Straight after a servo's motor comes a compound gear that makes the first reduction. Sizes in mm; heights from the pad, 2.9 across, on which it turns.
- Axis: a fixed steel pin, 1.2.
- Input: motor pinion of 8 teeth, module 0.3, 25 degrees, shift 0.3, 7.1 away, heights -0.3 to 1.1; reduction 39:8.
- Output: wheel of 40 teeth, module 0.3, shift -0.35, 7.35 away on the same side, heights 1.1 to 2.3; reduction 40:9.
- The next gear on the pin must rest at height 2.6.
- A fixed hood near the motor begins 6.23 from the axis. The deck lies at -0.2.
- Torque 0.011 N m either way, up to about 3,500 rpm. Greased; damp air.
- Make 100,000 a year.

Loads are small here, about 2 N at the wheel's teeth, so 0.8 mm of face is enough and the wheel fits under the next one with 0.3 mm to spare. It has 39 teeth of module 0.3 and measures 12.3 mm over the tips, which just passes the hood.

The 9-tooth pinion on top fills the height up to 2.6 mm, so its end carries the next gear and no spacer is needed. A positive shift of 0.45 avoids undercut and leaves 0.49 mm between the roots and the 1.24 mm bore.

The gear is moulded in PA6-GF30. Wheel, pinion and bore lie in one half of the mould and so run true to each other. Three gates in a ring keep the thin wheel round. They sit in pockets 0.35 mm deep underneath, as a stub on a flat face could scrape the deck only 0.2 mm below.

The model, in build123d:

```python
"""First gear."""

import math
from collections import namedtuple
from build123d import *

LEAD_IN = 0.3
PIN_FIT = 0.04
GAP = 0.3
Teeth = namedtuple("Teeth", "module count shift extra addendum")
FIRST_WHEEL = Teeth(0.3, 39, -0.05, -0.2, 1)
FIRST_PINION = Teeth(0.3, 9, 0.45, 0, 0.85)
PRESSURE_ANGLE, DEDENDUM = 25, 1.25
FIRST_FACE = 0.8
SECOND_FACE = 1.2
FIRST_Z = 17.6
SECOND_Z = FIRST_Z + FIRST_FACE + GAP
THIRD_Z = SECOND_Z + SECOND_FACE + GAP
GATE_RING_R = 2.7
GATE_POCKET_D, GATE_POCKET_DRAFT, GATE_POCKET_FILLET = 1.5, 10, 0.25
FIRST_GATE_SINK = 0.35
PIN_D = 1.2
GEAR_BORE = PIN_D + PIN_FIT
UP = (Align.CENTER, Align.CENTER, Align.MIN)


def level(z):
    return Plane.XY.offset(z)


def polar(radius, angle):
    return radius * math.cos(angle), radius * math.sin(angle)


def tip_radius(teeth):
    return teeth.module * (teeth.count / 2 + teeth.addendum + teeth.shift)


def gear_outline(teeth, z, gap_on_x=False):
    """Involute teeth with fully rounded roots at height z. A tooth lies on +x, or a gap."""
    module, count, shift, extra, _ = teeth
    alpha, pitch = math.radians(PRESSURE_ANGLE), 2 * math.pi / count
    base, tip, root = module * count / 2 * math.cos(alpha), tip_radius(teeth), module * (count / 2 - DEDENDUM + shift)

    def roll(radius):
        return math.acos(min(base / radius, 1))

    def half_angle(radius):
        return (math.pi / 2 + 2 * shift * math.tan(alpha) + extra) / count + math.tan(alpha) - alpha - math.tan(roll(radius)) + roll(radius)

    foot = root
    for _ in range(8):  # the radius at which the root's arc runs into the flank
        gap = pitch / 2 - half_angle(foot)
        foot = (root + foot * math.sin(gap) * math.tan(math.pi / 4 - (roll(foot) + gap) / 2)) / math.cos(gap)
    radii = [foot + (tip - foot) * step / 7 for step in range(8)]
    rising = [polar(r, -half_angle(r)) for r in radii]
    falling = [polar(r, half_angle(r)) for r in reversed(radii)]
    with BuildLine() as tooth:
        Spline(*rising)
        ThreePointArc(rising[-1], (tip, 0), falling[0])
        Spline(*falling)
        ThreePointArc(falling[-1], polar(root, pitch / 2), polar(foot, pitch - half_angle(foot)))
    rim = [edge.rotate(Axis.Z, (k + 0.5 * gap_on_x) * 360 / count) for k in range(count) for edge in tooth.edges()]
    return level(z) * Face(Wire(rim))


def gate_pockets(radius, depth):
    """Three rounded pockets in a ring, for the gates in a gear's underside."""
    with BuildPart() as pockets:
        with BuildSketch():
            with PolarLocations(radius, 3):
                Circle(GATE_POCKET_D / 2)
        extrude(amount=depth, taper=GATE_POCKET_DRAFT)
        fillet(pockets.edges().group_by(Axis.Z)[-1], GATE_POCKET_FILLET)
    return pockets.part


top = THIRD_Z - FIRST_Z
with BuildPart() as gear:
    extrude(gear_outline(FIRST_WHEEL, 0), FIRST_FACE)
    extrude(gear_outline(FIRST_PINION, FIRST_FACE), top - FIRST_FACE)
    add(gate_pockets(GATE_RING_R, FIRST_GATE_SINK), mode=Mode.SUBTRACT)
    Cylinder(GEAR_BORE / 2, top, align=UP, mode=Mode.SUBTRACT)
    Cone(GEAR_BORE / 2 + 0.15, GEAR_BORE / 2, LEAD_IN, align=UP, mode=Mode.SUBTRACT)

result = gear.part
```
